One gear design is to serve twice in a pool cleaner's flooded reduction box, as idler and as output gear, so 100,000 a year are needed. As idler it turns on a fixed 8 mm pin, 34.5 mm from a 19-tooth pinion of module 1.5 and 40.5 mm from its twin; as output gear it drives an 8 mm shaft through a 4 mm cross pin, 28 mm long. Both have 15 mm between their thrust faces and a housing wall at 23 mm radius, and carry 2.1 N m at 51 rpm, 4.3 N m at stall, in both directions and with no lubricant but pool water. One thrust face of each is at most 15 mm across, and the housing lies at least 0.6 mm back round it, out to 11 mm radius.

The two centre distances fix 27 teeth. Acetal runs on steel and on itself in water without grease, and moulding gives teeth, bore and slot in one shot.

At stall the tooth force is 4.3 N m / 20.25 mm = 212 N. With a 14 mm face, the widest that the room sensibly allows, the Lewis formula gives about 29 MPa before any notch effect. Root radii of 0.57 mm keep that effect down. The hub stands 0.25 mm proud on each side, so the teeth's ends never rub on the housing, with 0.5 mm end play in all. On the side away from the slot, the gate's lug is level with the hub and reaches 11 mm radius. That side must face the relieved thrust face, where the gate's vestige, at 9 mm radius, has at least 0.6 mm of room.

A solid gear would sink as it cools, so rim and hub hang on a 2.2 mm central web. One side has a slot 4.1 mm wide and 28.4 mm long for the pin, with buttresses behind its walls; the idler simply leaves it empty. The teeth have 0.7 degrees of draft. The twins are mounted opposite ways round, so the tapers match and the whole face bears.

CAD program (CadQuery, mm):

```python
"""Gearbox gear."""

import math
import cadquery as cq

DRAFT = 1.0
SEAT_DRAFT = 0.55
TOOTH_DRAFT = 0.7
THIN_CORNER = 1
PLAY = 0.2
BACKLASH = 0.3
GEAR_WEB = 2.2
TOOTH_ROOT = 0.38  # radius at the teeth's roots, in modules, as in ISO 53
BOX_MODULE = 1.5
BOX_FACE = 14
BOX_TEETH = 27
SHAFT, HUB, HUB_PROUD = 8, 13, 0.25
GATE_R = 9
DRIVE_PIN = 4
DRIVE_PIN_LENGTH = 28


def slope(degrees=DRAFT):
    return math.tan(math.radians(degrees))


def polar(radius, degrees):
    return radius * math.cos(math.radians(degrees)), radius * math.sin(math.radians(degrees))


def post(d, z0, z1, draft=SEAT_DRAFT):
    """A round post on the axis, d across at z0 and tapering toward z1."""
    height = abs(z1 - z0)
    cone = cq.Solid.makeCone(
        d / 2, d / 2 - height * slope(draft), height, cq.Vector(0, 0, z0), cq.Vector(0, 0, z1 - z0)
    )
    return cq.Workplane(obj=cone)


def floors(body, z):
    return body.faces("|Z").filter(lambda f: abs(f.Center().z - z) < 0.1)


def toothed(module, teeth, z, thinner=0.0):
    """Involute teeth of 20 degrees with rounded roots, the first on +x."""
    pitch = module * teeth / 2
    base, tip, root = pitch * math.cos(math.radians(20)), pitch + module - thinner, pitch - 1.25 * module - thinner
    involute = lambda r: math.sqrt((r / base) ** 2 - 1) - math.acos(base / r)
    half = lambda r: math.degrees((math.pi * module / 2 - BACKLASH / 2 - 2 * thinner) / (2 * pitch) + involute(pitch) - involute(max(r, base)))
    step = 360 / teeth
    profile = cq.Workplane("XY", origin=(0, 0, z)).moveTo(*polar(tip, -half(tip)))
    for k in range(teeth):
        down, up = (
            [polar(r, a + way * half(r)) for r in (root, pitch, tip)]
            for a, way in ((k * step, 1), ((k + 1) * step, -1))
        )
        profile = (
            profile.lineTo(*down[2])
            .threePointArc(down[1], down[0])
            .lineTo(*up[0])
            .threePointArc(up[1], up[2])
        )
    gear = cq.Face.makeFromWires(profile.close().val())
    roots = [v for v in gear.Vertices() if math.hypot(v.X, v.Y) < pitch - module]
    return gear.fillet2D(TOOTH_ROOT * module, roots).outerWire()


module = BOX_MODULE
teeth = BOX_TEETH
face = BOX_FACE
pin = DRIVE_PIN_LENGTH

rim, hub, less = module * (teeth / 2 - 1.25) - 2, face + 2 * HUB_PROUD, face / 2 * slope(TOOTH_DRAFT)
web = ((hub - GEAR_WEB) / 2, (hub + GEAR_WEB) / 2)

blank = cq.Solid.makeLoft(
    [toothed(module, teeth, z, thinner) for z, thinner in ((HUB_PROUD, less), (HUB_PROUD + face, -less))],
    True,
)
# lug for the gate
lug_start, lug_end = HUB / 2 - 1, GATE_R + 2
lug = (
    cq.Workplane("XY", origin=(0, (lug_start + lug_end) / 2, web[1]))
    .rect(GEAR_WEB, lug_end - lug_start)
    .extrude(hub - web[1], taper=0.6)
)
part = (
    cq.Workplane(obj=blank)
    .cut(post(2 * rim, 0, web[0], 1))
    .cut(post(2 * rim, hub, web[1], 1))
    .union(post(HUB, web[0], 0))
    .union(post(HUB, web[1], hub))
    .union(lug)
)
part = floors(part, web[1]).edges().fillet(THIN_CORNER)

# the drive pin's slot and its walls
under = cq.Workplane("XY", origin=(0, 0, web[0])).workplane(invert=True)
walls = (
    cq.Sketch()
    .rect(min(pin + 5.4, 2 * rim + 0.6), DRIVE_PIN + 4.8)
    .vertices()
    .fillet(1)
)
part = part.union(under.placeSketch(walls).extrude(web[0] - 2 * HUB_PROUD, taper=DRAFT))

# buttresses behind the slot's walls
x = pin / 2 - 3
reach = math.sqrt((rim + 0.6) ** 2 - x * x)
part = part.union(
    under.pushPoints([(-x, 0), (x, 0)])
    .rect(1.8, 2 * reach)
    .extrude(web[0] - 3 * HUB_PROUD, taper=0.6)
)

slot = cq.Workplane("XY").rect(pin + 0.4, DRIVE_PIN + 0.1).extrude(web[0], taper=SEAT_DRAFT)
bore = cq.Workplane("XY").circle((SHAFT + PLAY) / 2).extrude(hub)
part = part.cut(slot).cut(bore)

# the slot's ends stay square for the pin
part = floors(part, web[0]).filter(lambda f: abs(f.Center().y) < 1).edges("|X").fillet(THIN_CORNER)
part = (
    floors(part, web[0])
    .filter(lambda f: abs(f.Center().y) >= 1 and f.Area() > 20)
    .edges()
    .fillet(THIN_CORNER)
)

result = part
```
